- Leads condensed water from a cooling duct outside an anaerobic chamber back inside, to a spout over a beaker.
- Datum: the inner face of the chamber's end wall, 1.9 mm stainless, and the upper face of the duct's floor.
- The water enters through the duct's floor, 23 mm outside the wall's inner face.
- It comes through the wall 310 mm lower, straight below, and at right angles to the wall.
- Inside, a soft silicone elbow of 6 mm bore pushes on over 12 mm, with hand room behind it.
- Both passages must stay gas-tight at 500 Pa for the life of the chamber.
- A few drops a minute of slightly acid water; no pump.
- 100 a year.

Two gas-tight passages for life point to welding, so the drain is one stainless 304 tube with no joint between them. I take 6.35 mm tube with a 0.9 mm wall: thick enough to weld, and a tight push fit for the 6 mm elbow.

It starts flush with the duct's floor, so no rim holds back a puddle. It drops 310 mm, turns once and runs 55 mm level. That leaves 32 mm inside the chamber: 12 for the elbow and 20 for fingers.

The bore is 4.55 mm. A drop that plugs it needs only about 6 mm of water above to move it, and the drop offers far more. The single bend has a 15 mm radius, 2.4 diameters, so the tube keeps its bore without a mandrel.

CAD program (build123d, mm):

```python
"""Drain tube.

The origin is on the axis of the drop, level with the upper face of the duct's floor
and 23 mm outside the wall's inner face; X points into the chamber, Z up.
"""

from build123d import *

DRAIN_D = 6.35
DRAIN_WALL = 0.9
DRAIN_DROP = 310
DRAIN_RUN = 55
DRAIN_R = 15
CUT = Mode.SUBTRACT
points = [(0, 0, 0), (0, 0, -DRAIN_DROP), (DRAIN_RUN, 0, -DRAIN_DROP)]
radius = DRAIN_R
d = DRAIN_D
bore = DRAIN_D - 2 * DRAIN_WALL

with BuildPart() as tube:
    with BuildLine() as path:
        FilletPolyline(*points, radius=radius)
    with BuildSketch(Plane(points[0], z_dir=Vector(points[1]) - Vector(points[0]))):
        Circle(d / 2)
        Circle(bore / 2, mode=CUT)
    sweep(path=path.line)

result = tube.part
```
